- Pulled by a finger, it pushes a clamp's brake plate upright and so frees the jaw.
- Datum: its pivot, a 4 mm pin 28 mm long. Back means toward the palm.
- Brake plate's tang: 8 mm wide, 33.5 mm below the pin, its face 7 mm behind it. It must be moved back about 1.5 mm, against up to 300 N.
- Finger pull: up to 100 N, about 100 mm below the pin.
- A bar, 6 mm thick and 19 mm high, passes with its middle 18.5 mm above the pin.
- A coil spring round the bar, 24 mm across, needs a seat about 4 mm behind the pin and presses back with 20 to 26 N. A fixed stop lies about 7.2 mm behind the pin, 30.5 to 34.5 mm above it.
- Below the pin the trigger's channel, 11.5 mm wide, closes round the lever.
- It is fitted from below through a hollow 20.8 mm wide. 20,000 a year.

The finger has an arm of 100 mm and the tang one of 33.5 mm, so 100 N becomes 300 N. That is light enough for a moulding in PA6-GF30.

The handle is 10 mm wide, to fit inside the trigger's channel. It is cored from the back by two channels, about 4.5 mm wide with their draft, which leaves side walls of about 2.7 mm. The web left between them is the rib that meets the tang.

Above the pin the lever widens to 20 mm and closes round the bar, with a slot 7.4 mm wide, draft included. Its front face leans 4.8° and seats the spring. The spring pushes the top back against the stop, which swings the handle forward and keeps the rib off the tang. So the lever needs no spring of its own.

The pin hole is 4.4 mm, for free turning. Channels and slot all open to the back, so one side core makes them.

CAD program (FreeCAD, mm):

```python
"""Release lever in side view: x toward the palm, y up from the bar's middle, z across the bar.
The pivot, the brief's datum, is at RELEASE_PIN."""

from math import degrees, radians, sqrt, tan
import FreeCAD as App
import Part
from FreeCAD import Vector

EDGE = 1.2
DRAFT = 1
CORE_DRAFT = 0.6
WALL = 3.5
PLAY = 0.2
TRIGGER_W = 20
RELEASE_W = 10
BAR_T = 6
BELOW = -150
BEHIND = 110
PUSHER_Y = -52
FORK_STOP_X = 60.4
RELEASE = [(58.4, -114, 3), (55.5, -125, 1.5), (35.5, -116.5, 8), (37.5, -70, 100)]
RELEASE_PIN = (53, -18.5)
RELEASE_PIN_D = 4
FORK_X = 56.8
FORK_LEAN = 4.8
RELEASE_HEAD = [(44.7, -44, 20), (49, -20, 1), (57, -20, 1), (55.2, PUSHER_Y, 6), (50, -71, 20)]
RELEASE_FORK = [(48.7, -22.8, 4.2), (48.7, -14, 4),
                *[(FORK_X + y * tan(radians(FORK_LEAN)), y, radius) for y, radius in ((-14, 1.5), (14.5, 0.5))],
                (FORK_STOP_X - 0.15, 14.5, 0.5), (59.2, -14, 5), (57, -22.8, 4)]
RELEASE_ROOMS = [(WALL, [(38.5, -130, 1, 400), (40.7, -71, 60), (45, PUSHER_Y - 2, 1), (BEHIND, PUSHER_Y - 1), (BEHIND, BELOW)]),
                 (WALL, [(46.3, PUSHER_Y + 2, 1), (51, -26, 1), (BEHIND, -25), (BEHIND, PUSHER_Y + 1)]),
                 (BAR_T + PLAY, [(50, -11.3), (50, 10.5), (BEHIND, 11.5), (BEHIND, -12.3)])]


def right(direction):
    """The unit vector to the right of a direction, which is inwards on a clockwise outline."""
    return Vector(direction.y, -direction.x, 0).normalize()


def arc(start, end, centre):
    """The shorter arc between two points around a centre."""
    middle = ((start + end) * 0.5 - centre).normalize() * (start - centre).Length
    return Part.Arc(start, centre + middle, end).toShape()


def outline(corners):
    """Clockwise edges, lines and arcs, with rounded corners."""
    corners = [(*corner, 0, 0)[:4] for corner in corners]
    points = [Vector(x, y, 0) for x, y, _, _ in corners]

    # Each side has its inward normal, and a bowed one its radius and centre
    sides = []
    for point, to, (_, _, _, bow) in zip(points, points[1:] + points[:1], corners):
        half = (to - point) * 0.5
        inward = right(half)
        hub = point + half + inward * sqrt(bow ** 2 - half.Length ** 2) if bow else None
        sides.append((inward, bow, hub))

    # Where each corner's rounding starts and ends, and its centre
    rounds = []
    for point, (_, _, radius, _), before, after in zip(points, corners, sides[-1:] + sides, sides):
        if radius and (before[1] or after[1]):
            line, bowed = (after, before) if before[1] else (before, after)
            normal, (_, bow, hub) = line[0], bowed
            foot = hub + normal * ((point - hub).dot(normal) + radius)
            along = right(normal) * sqrt((bow - radius) ** 2 - (foot - hub).Length ** 2)
            centre = min((foot + along, foot - along), key=lambda p: (p - point).Length)
        else:
            if before[0].cross(after[0]).z > 0:
                radius = -radius
            centre = point
            if radius:
                centre = point + (before[0] + after[0]) * (radius / (1 + before[0].dot(after[0])))
        ends = []
        for normal, bow, hub in (before, after):
            if not radius:
                ends.append(point)
            elif bow:
                ends.append(hub + (centre - hub).normalize() * bow)
            else:
                ends.append(centre - normal * radius)
        rounds.append((ends[0], ends[1], centre, radius))

    edges = []
    for (start, end, centre, radius), following, (_, bow, hub) in zip(rounds, rounds[1:] + rounds[:1], sides):
        if radius:
            edges.append(arc(start, end, centre))
        if bow:
            edges.append(arc(end, following[0], hub))
        else:
            edges.append(Part.LineSegment(end, following[0]).toShape())
    return edges


def prism(edges, height, taper=DRAFT):
    """The outline extruded upwards, narrowing on its way."""
    inset = height * tan(radians(taper))
    up = Vector(0, 0, height)
    starts = [edge.valueAt(edge.FirstParameter) for edge in edges]
    tops = []
    for start, before, after in zip(starts, edges[-1:] + edges, edges):
        a = right(before.tangentAt(before.LastParameter))
        b = right(after.tangentAt(after.FirstParameter))
        tops.append(start + (a + b) * (inset / (1 + a.dot(b))) + up)

    faces = []
    rim = []
    for edge, start, end, top, next_top in zip(edges, starts, starts[1:] + starts[:1], tops, tops[1:] + tops[:1]):
        if isinstance(edge.Curve, Part.Circle):
            centre = edge.Curve.Center
            turn = degrees(edge.LastParameter - edge.FirstParameter)
            slope = Part.LineSegment(start, top).toShape()
            faces.extend(slope.revolve(centre, edge.Curve.Axis, turn).Faces)
            rim.append(arc(top, next_top, centre + up))
        else:
            faces.append(Part.Face(Part.makePolygon([start, end, next_top, top, start])))
            rim.append(Part.LineSegment(top, next_top).toShape())
    faces.append(Part.Face(Part.Wire(edges)))
    faces.append(Part.Face(Part.Wire(rim)))
    return Part.Solid(Part.Shell(faces))


def mirrored(half):
    """The half together with its mirror image across the parting plane."""
    return half.fuse(half.mirror(Vector(0, 0, 0), Vector(0, 0, 1)))


def slab(edges, width, edge=EDGE, taper=DRAFT):
    """The outline drafted both ways from the parting plane, with its rim rounded."""
    half = prism(edges, width / 2, taper)
    if edge:
        top = max(half.Faces, key=lambda face: face.CenterOfMass.z)
        half = half.makeFillet(edge, top.Edges)
    return mirrored(half)


def release_core(edges, width):
    """A core drafted both ways from the parting plane, its sides tilted as draft for a side core."""
    spare = 2
    above = Part.makeBox(400, 400, 50, Vector(-200, -200, 0))
    core = prism(edges, width / 2 + spare)
    core.translate(Vector(0, 0, -spare))
    core.rotate(Vector(0, 0, 0), Vector(0, 1, 0), -CORE_DRAFT)
    return mirrored(core.common(above))


lever = slab(outline(RELEASE + RELEASE_HEAD), RELEASE_W)

# Hub and fork, coring and the pin's hole
lever = lever.fuse(slab(outline(RELEASE_FORK), TRIGGER_W, 0, taper=CORE_DRAFT))

# A channel on each side of the rib that pushes the brake's tang, and the bar's way through the fork
for width, room in RELEASE_ROOMS:
    lever = lever.cut(release_core(outline(room), width))

pin_radius = RELEASE_PIN_D / 2 + PLAY
pin_hole = mirrored(Part.makeCone(
    pin_radius,
    pin_radius - TRIGGER_W / 2 * tan(radians(CORE_DRAFT)),
    TRIGGER_W / 2,
    Vector(*RELEASE_PIN, -TRIGGER_W / 2),
))
lever = lever.cut(pin_hole)

result = lever.removeSplitter()
Part.show(result)
```
